- Guides the spring-loaded pin that keeps a folding wheelchair from folding. 4,000 a year.
- Datum: the pin's axis, with z = 0 on the outer face of the 7.9 mm aluminium swinging plate that the pin locks; z points outward.
- Carried by a flat aluminium face of the chair's arm, parallel to the axis and 21.25 mm from it, spanning z = 22 to 47.4.
- Pin: shank 11.92 mm. Its 20 mm head sits in the plate, and its shoulder must stop at z = 1.1 when locked.
- Button on the pin's outer end: 18.8 mm across, 11 long, inner face at z = 34 when locked. Pressing moves it 9.5 mm inward, where it must stop.
- Spring behind the button: 15 mm outside, 17 long as fitted.
- Load: 4.6 kN across the pin, at z = -4.9.
- Outdoors, wet and gritty.

The pin is loaded beyond the end of its guide, so the guide has to start as close to the plate as it can. I take a block of 6061-T6, 38.1 × 34.9 mm and 33.9 long, that welds to the arm and reaches inboard past it to z = 1.1. That face is also the stop for the pin's head.

All three bores are cut from the outer end on one axis. The 12 mm guide is 15.9 long. 4.6 kN presses it with 24 MPa on average and about 150 MPa at its mouth, because of the overhang, so the mouth is where wear will show. Next comes a 16.5 mm pocket for the spring, then a 20 mm bore for the button. The floor of that bore, at z = 24.5, stops the button after 9.5 mm, when it still stands 0.5 mm proud.

The bores sit 3.8 mm off the block's middle, away from the arm. The thinnest wall, on the far side, is 3.7 mm.

The model, in FreeCAD:

```python
"""Lock housing.

z points outward, as in the brief, but counts from the chair's middle plane: the plate's outer face is at z = 209.97.
x = y = 0 is the block's middle; the arm lies on the +y side, and the pin's axis at y = -3.79.
"""

import FreeCAD as App
import Part
from FreeCAD import Vector

PLATE = 7.94
FLOAT = 0.1  # end play on each side of the swinging plate's pivot bush, whose flange lies between plate and arm
BUSH_FLANGE = 1

FRAME_BOX = (63.5, 25.4, 2.8, 3)
LOCK_UV, LOCK_BLOCK, LOCK_OUT = (520, -53), (38.1, 34.925), 245
LOCK_TRAVEL = 9.5
LOCK_PIN_D = 12
LOCK_SPRING_Y = 227
BUTTON_Y = 244
LEG_Y = 206
SECTOR_OUT = LEG_Y + PLATE / 2
BOSS_Y = SECTOR_OUT + BUSH_FLANGE + FLOAT

LOCK_CENTRE = (0, LOCK_UV[1] + FRAME_BOX[0] / 2 + LOCK_BLOCK[1] / 2)
LOCK_BORES = [(LOCK_PIN_D, BOSS_Y), (16.5, LOCK_SPRING_Y), (20, BUTTON_Y - LOCK_TRAVEL)]  # diameter, floor

w, h = LOCK_BLOCK
housing = Part.makeBox(w, h, LOCK_OUT - BOSS_Y, Vector(-w / 2, -h / 2, BOSS_Y))
housing = housing.makeFillet(3, [e for e in housing.Edges if e.BoundBox.ZLength > 1])
for d, floor in LOCK_BORES:
    housing = housing.cut(Part.makeCylinder(d / 2, LOCK_OUT - floor, Vector(*LOCK_CENTRE, floor)))

result = housing
Part.show(result)
```
